A demonstration humanoid needs a shin cover that gives the lower leg its human outline but leaves its two calf actuators in view; six are made a year. Measured from the knee's axis, it is held on two metal blocks whose front faces lie 38 mm forward, 75 and 240 mm down on the middle line, each with a through hole for an M4 screw from behind. The actuators are 56 mm thick, stand 30 mm each side of the middle, run from 29 mm back and 103 down to 45 back and 375 down, and must lift out backwards; the cover carries no load but its own weight.

The actuators reach 30 + 28 = 58 mm to each side. A 3 mm shell right round them would be more than 122 mm wide and hide them, so I make an open front shell, at most 120 wide. From 95 to 304 mm below the knee everything further back than 26 mm in front of the axis is cut away. Above that the sides run further back and round off the knee; a short band does the same near the ankle.

Six a year suits printing in PA12, painted, with a 3 mm wall. Two 14 mm bosses stand on the blocks and take threaded inserts in 5 mm holes, 10 deep, so no screw shows on the shin. A groove and a dimple are sunk 1.2 mm, which leaves 1.8. The lower front edge has a V-shaped notch.

The part in FreeCAD (millimetres):

```python
"""Shank shell."""

import math
import FreeCAD as App
import Part
from FreeCAD import Vector

SHANK_BLOCKS = (-75, -240)
SHANK_BLOCK = (20, 44)
SHANK_BLOCK_Y = -28
WALL = 3
SHANK = [(-340, 45, -66, 40, (2.4, 2.3), -10), (-280, 45, -67, 42, (2.4, 2.3), -10), (-180, 50, -73, 52, (2.4, 2.3), -10),
         (-100, 57, -80, 64, (2.5, 2.3), -9), (-55, 60, -83, 68, (2.5, 2.3), -8), (-18, 60, -84, 68, (2.5, 2.3), -8)]


def rounded_polygon(corners):
    """A face through corners (point, r), each rounded with its radius."""
    bends = []
    for k, (point, r) in enumerate(corners):
        if not r:
            bends.append((point, point, point))
            continue
        a = (corners[k - 1][0] - point).normalize()
        b = (corners[(k + 1) % len(corners)][0] - point).normalize()
        half = a.getAngle(b) / 2
        reach = r / math.tan(half)
        middle = point + (a + b).normalize() * (r / math.sin(half) - r)
        bends.append((point + a * reach, middle, point + b * reach))
    edges = []
    for k, (start, middle, end) in enumerate(bends):
        edges.append(Part.LineSegment(bends[k - 1][2], start).toShape())
        if corners[k][1]:
            edges.append(Part.Arc(start, middle, end).toShape())
    return Part.Face(Part.Wire(edges))


def spline(points, first, last):
    """A smooth cubic curve through points at even parameters, with the given end derivatives."""
    n = len(points) - 1
    factors, parts = [0.0], [first]
    for k in range(1, n):
        factors.append(1 / (4 - factors[-1]))
        parts.append(((points[k + 1] - points[k - 1]) * 3 - parts[-1]) * factors[-1])
    slopes = [last]
    for k in range(n - 1, -1, -1):
        slopes.append(parts[k] - slopes[-1] * factors[k])
    slopes = slopes[::-1]
    poles = [points[0], points[0] + first * (1 / 3)]
    for k in range(1, n):
        poles.append(points[k] * 2 - points[k + 1] + (slopes[k] * 2 + slopes[k + 1]) * (1 / 3))
    poles += [points[n] - last * (1 / 3), points[n]]
    curve = Part.BSplineCurve()
    curve.buildFromPolesMultsKnots(poles, [4] + [1] * (n - 1) + [4], [float(k) for k in range(n + 1)], False, 3)
    return curve.toShape()


def section(z, x0, x1, y0, y1, n, mid):
    """The outline across Z at z: x0 to x1 wide at depth mid, y0 to y1 deep. n: 2 is an ellipse, 3 is full; (above, below)."""
    x, half, edges = (x0 + x1) / 2, (x1 - x0) / 2, []
    for high, power in zip((y1 - mid, y0 - mid), n):
        turns = [k * math.pi / 200 for k in range(201)]
        fine = [Vector(x + half * math.copysign(abs(math.cos(t)) ** (2 / power), math.cos(t)),
                       mid + high * (abs(math.sin(t)) ** (2 / power) if 0 < t < turns[-1] else 0), z) for t in turns]
        run = [0.0]
        for a, b in zip(fine, fine[1:]):
            run.append(run[-1] + (b - a).Length)
        points = [fine[0]]
        for k in range(1, 12):
            s = run[-1] * k / 12
            i = max(j for j in range(200) if run[j] <= s)
            points.append(fine[i] + (fine[i + 1] - fine[i]) * ((s - run[i]) / (run[i + 1] - run[i])))
        points.append(fine[-1])
        way = Vector(0, math.copysign(run[-1] / 12, high), 0)
        edges.append(spline(points, way, way * -1))
    return Part.Wire(edges)


def even(rows, count):
    """Rows at even steps, on curves that pass through the given ones and never overshoot them."""
    flat = [(*r[:5], *r[5], r[6]) for r in rows]
    steps = [math.hypot(b[0] - a[0], max(abs(v - u) for u, v in zip(a[1:5], b[1:5]))) for a, b in zip(flat, flat[1:])]
    rates = [[(v - u) / h for u, v in zip(a, b)] for a, b, h in zip(flat, flat[1:], steps)]
    slopes = [rates[0], *([2 * p * q / (p + q) if p * q > 0 else 0 for p, q in zip(a, b)] for a, b in zip(rates, rates[1:])), rates[-1]]
    out = []
    for i in range(count):
        s, k = i * sum(steps) / (count - 1), 0
        while k < len(steps) - 1 and s > steps[k]:
            s, k = s - steps[k], k + 1
        t, h = s / steps[k], steps[k]
        r = [(1 + 2 * t) * (1 - t) ** 2 * a + t * (1 - t) ** 2 * h * p + t * t * (3 - 2 * t) * b + t * t * (t - 1) * h * q
             for a, b, p, q in zip(flat[k], flat[k + 1], slopes[k], slopes[k + 1])]
        out.append((*r[:5], (r[5], r[6]), r[7]))
    return out


def upright(rows, wall=0, count=12):
    """A smooth solid along Z through rows (z, half, y0, y1, n, mid).
    With a wall it is the room inside, which runs past the open ends."""
    rows = [(z, -half, half, *rest) for z, half, *rest in rows]
    if wall:
        near = [(rows[max(k - 1, 0)], rows[min(k + 1, len(rows) - 1)]) for k in range(len(rows))]
        rows = [(r[0], *(r[i] + wall * math.hypot(1, (b[i] - a[i]) / (b[0] - a[0])) * (1 if i % 2 else -1) for i in range(1, 5)), *r[5:]) for r, (a, b) in zip(rows, near)]
        rows[0] = (rows[0][0] - 1, *rows[0][1:])
        rows[-1] = (rows[-1][0] + 1, *rows[-1][1:])
    return Part.makeLoft([section(*r) for r in even(rows, count)], True, False, False, 8)


def frontal(corners, start, end):
    """A prism through corners (x, z, r), from start to end forward, along -Y."""
    face = rounded_polygon([(Vector(u, -start, v), r) for u, v, r in corners])
    return face.extrude(Vector(0, start - end, 0))


def across(corners):
    """A cut right across a limb, through corners (y, z, r)."""
    face = rounded_polygon([(Vector(-250, u, v), r) for u, v, r in corners])
    return face.extrude(Vector(500, 0, 0))


def peg(d, start, end):
    way = Vector(*end) - Vector(*start)
    return Part.makeCylinder(d / 2, way.Length, Vector(*start), way)


face = SHANK_BLOCK_Y - SHANK_BLOCK[0] / 2
bosses = [peg(14, (0, face, z), (0, -100, z)) for z in SHANK_BLOCKS]
calf = [(100, -10, 0), (14, -10, 0), (44, -70, 20), (44, -95, 6), (-26, -95, 24), (-26, -304, 12), (8, -304, 8), (8, -330, 8), (-12, -342, 0), (-12, -360, 0), (100, -360, 0)]
notch = [(-40, -350, 0), (40, -350, 0), (0, -262, 10)]
groove = [(-24, -38, 0), (-16, -118, 6), (16, -118, 6), (24, -38, 0), (20.5, -38, 0), (13, -114.5, 3), (-13, -114.5, 3), (-20.5, -38, 0)]
dimple = [(-17, -128, 3), (-15, -163, 4), (15, -163, 4), (17, -128, 3)]

shell = upright(SHANK)
shell = shell.cut(upright(SHANK, WALL).cut(bosses))
shell = shell.cut([across(calf), frontal(notch, 20, 120)])
below_skin = upright(SHANK, 1.2)
shell = shell.cut([frontal(mark, 55, 120).cut(below_skin) for mark in (groove, dimple)])
shell = shell.cut([peg(5, (0, face, z), (0, face - 10, z)) for z in SHANK_BLOCKS])

result = shell
Part.show(result)
```
